A servo motor hangs shaft-down in a robot's turret and turns the base joint through one gear pair and, after it, a 32.54 to 1 reducer. The small gear on its shaft is needed, 400 a year.

Distances are from the motor's flange face, along the shaft:

- Shaft 19 mm, free from a shoulder at 4 to its end at 35. Key 6 x 6 x 25, from 7 to 32. M6 thread in the shaft's end, for a screw with a 24 x 2 mm washer.
- Mating gear: module 1.5, 89 teeth, 20°, teeth from 21 to 36, axis 84.75 mm away.
- Motor and gear go in together through a 44 mm bore. The floor of the room is at 45, and washer and screw head need 8 mm.
- Torque 3.2 N m rated, 9.6 N m peak, reversing, at about 3,000 rpm.
- Grease lubrication. Low play matters, because the arm's aim depends on it.

At 84.75 mm centres and module 1.5, the pinion has 2 x 84.75 / 1.5 − 89 = 24 teeth. Its tip diameter is 39 mm, which passes the 44 mm bore.

The peak tooth force is 9.6 / 0.018 = 533 N. Over 15 mm of shared width the root stress is about 70 MPa, so wear and play decide the material: 16MnCr5, hobbed, case-hardened and ground.

- **Teeth:** from 19 to 36, so they cover the mating gear's whole width with 2 mm over on the motor's side.
- **Hub:** 31 mm across, from the shaft's shoulder at 4 to the teeth. It gives the key its full length.
- **Keyway:** 6 mm wide, right through. About 3.5 mm of steel is left between its corners and the tooth roots.
- **End:** the bore runs 1 mm past the shaft, so the washer presses on the pinion and clamps it against the shoulder. Washer and head then end at 44, 1 mm off the floor.

The part in build123d (millimetres):

```python
"""J1 pinion."""

import math
from dataclasses import dataclass
from build123d import *

PLANE = {"X": Plane.YZ, "Y": Plane.XZ, "Z": Plane.XY}


def spot(side, level, a=0, b=0):
    return {"X": (level, a, b), "Y": (a, level, b), "Z": (a, b, level)}[side[-1]]


def polar(r, angle, centre=(0, 0)):
    return (centre[0] + r * math.cos(math.radians(angle)), centre[1] + r * math.sin(math.radians(angle)))


def ring(pcd, count, start=0, centre=(0, 0)):
    return [polar(pcd / 2, start + 360 * k / count, centre) for k in range(count)]


def polygon(*points):
    """Corners (a, b), or (a, b, radius) where they are rounded."""
    with BuildSketch() as sketch:
        with BuildLine():
            Polyline(*[p[:2] for p in points], close=True)
        make_face()
        for a, b, r in (p for p in points if len(p) > 2 and p[2]):
            fillet(sketch.vertices().sort_by_distance((a, b, 0))[0], r)
    return sketch.sketch


def oblong(a0, b0, a1, b1, r=0):
    return polygon((a0, b0, r), (a1, b0, r), (a1, b1, r), (a0, b1, r))


def prism(outline, axis, start, end, draft=0, edge=0):
    """The outline, laid at the level start and run to end. It leans in by draft, and edge rounds its far end."""
    way = Vector(spot(axis, math.copysign(1, end - start)))
    face = (PLANE[axis].location * outline.face()).moved(Pos(spot(axis, start)))
    with BuildPart() as body:
        extrude(face if face.normal_at().dot(way) > 0 else -face, abs(end - start), dir=way, taper=draft)
        if edge:
            fillet(max(body.faces(), key=lambda f: f.center().dot(way)).edges(), edge)
    return body.part


def spun(axis, profile, centre=(0, 0)):
    """A round body from its half section: points (radius, level) or (radius, level, corner radius)."""
    origin = spot(axis, 0, *centre)
    radial = Vector((0, 0, -1) if axis != "Z" else (0, 1, 0))
    section = Plane(origin, x_dir=radial, z_dir=radial.cross(Vector(spot(axis, 1)))).location * polygon(*profile).face()
    with BuildPart() as body:
        revolve(section, Axis(origin, spot(axis, 1)))
    return body.part


def machine(features):
    """Cuts the features from the part that is being built."""
    for feature in features:
        add(feature.cutters(), mode=Mode.SUBTRACT)


@dataclass
class Round:
    """A turned piece along z from start. Outside and inside are steps (diameter, level at which it ends, and the radius at the next shoulder's foot); edges are chamfered."""
    start: float
    outside: list
    inside: list = ()
    edge: float = 0.3

    @property
    def end(self):
        return self.outside[-1][1]

    def line(self, inner=False):
        """The outside or the inside as points (radius, level), from the first end face to the last."""
        steps, out, c = self.inside if inner else self.outside, -1 if inner else 1, self.edge
        points, z = [], self.start
        for k, (d, to, *foot) in enumerate(steps):
            r = d / 2
            before = k == 0 or out * (d - steps[k - 1][0]) > 2 * c
            after = k == len(steps) - 1 or out * (d - steps[k + 1][0]) > 2 * c
            points += [(r - out * c, z), (r, z + c)] if before and d else [(r, z)]
            points += [(r, to - c), (r - out * c, to)] if after and d else [(r, to, *foot)]
            z = to
        return points

    def solid(self):
        inner = self.line(True) if self.inside else [(0, self.start), (0, self.end)]
        return spun("Z", self.line() + inner[::-1])


@dataclass
class Motor:
    """An AC servo motor. Its flange face is z = 0 and its shaft points up; lengths are those of stator, brake and encoder."""
    name: str
    frame: float
    lengths: tuple
    flange_t: float
    pilot: float
    pcd: float
    screw: int
    shaft: float
    shaft_length: float
    key: tuple  # width, length
    grams: int
    plug_h: float = 14
    pilot_h = 3

    @property
    def length(self):
        return sum(self.lengths)

    def holes(self, centre=(0, 0)):
        return ring(self.pcd, 4, 45, centre)

    def socket(self, lead, end=1):
        """Where the power (1) or the encoder (-1) lead leaves its plug, toward the flange (1) or the brake (-1)."""
        return (lead * 0.17 * self.frame, self.frame / 2 + self.plug_h / 2, (1 + end) * 0.1 * self.frame - self.lengths[0])


J1_MOTOR = Motor("AC servo motor 100 frame, 1 kW, 3.2 N m, 4.5 A, 24 V brake, absolute encoder", 100, (100, 34, 30), 10, 95, 115, 8, 19, 35, (6, 25), 4500)
J1_MODULE, J1_TEETH = 1.5, (24, 89)
BACKLASH = 0.05
KEY_DEPTH = {6: (3.5, 2.8), 5: (3, 2.3), 3: (1.8, 1.4)}  # DIN 6885: in the shaft, in the hub
SHAFT_SHOULDER = 4


@dataclass
class Spur:
    blank: Round
    module: float
    teeth: int
    face: tuple
    key: int = 0
    cuts: tuple = ()
    seats: tuple = (0,)  # the steps of the inside that are ground

    @property
    def keyway_to(self):
        return self.blank.inside[0][0] / 2 + KEY_DEPTH[self.key][1]


def tip_d(module, teeth):
    return module * (teeth + 2)


J1_PINION = Spur(Round(SHAFT_SHOULDER, [(31, 19), (tip_d(J1_MODULE, J1_TEETH[0]), 36)], [(J1_MOTOR.shaft, 36)]), J1_MODULE, J1_TEETH[0], (19, 36), 6)


def involute_teeth(module, teeth):
    """The outline of a 20 degree spur gear, with a tooth on x."""
    pitch, pressure = module * teeth / 2, math.radians(20)
    base, root, tip = pitch * math.cos(pressure), pitch - 1.25 * module, pitch + module
    involute = lambda a: math.tan(a) - a
    half = lambda r: math.degrees((math.pi * module / 2 - BACKLASH) / (2 * pitch) + involute(pressure) - involute(math.acos(min(base / r, 1))))
    foot = max(root + 0.3 * module, base)
    flank = [foot, (foot + tip) / 2, tip]
    gap = 180 / teeth
    land = max(gap - half(foot) - math.degrees(0.3 * module / root), 0.15 * gap)
    edges = []
    for k in range(teeth):
        a = 2 * gap * k
        rise, fall = [polar(r, a - half(r)) for r in flank], [polar(r, a + half(r)) for r in flank[::-1]]
        floor = [polar(root, a + gap - land), polar(root, a + gap + land)]
        edges += [Edge.make_three_point_arc(*rise), Edge.make_three_point_arc(rise[-1], polar(tip, a), fall[0]), Edge.make_three_point_arc(*fall),
                  Edge.make_line(fall[-1], floor[0]), Edge.make_line(*floor), Edge.make_line(floor[1], polar(foot, a + 2 * gap - half(foot)))]
    return Wire(edges)


spur = J1_PINION

with BuildPart() as gear:
    add(spur.blank.solid())
    gaps = Face(Wire.make_circle(spur.module * (spur.teeth / 2 + 2)), [involute_teeth(spur.module, spur.teeth).scale(1.0001)])
    extrude(gaps.moved(Pos(0, 0, spur.face[0])), spur.face[1] - spur.face[0], dir=(0, 0, 1), mode=Mode.SUBTRACT)
    if spur.key:
        add(prism(oblong(0, -spur.key / 2, spur.keyway_to, spur.key / 2), "Z", spur.blank.start, spur.blank.end), mode=Mode.SUBTRACT)
    machine(spur.cuts)

result = gear.part
```
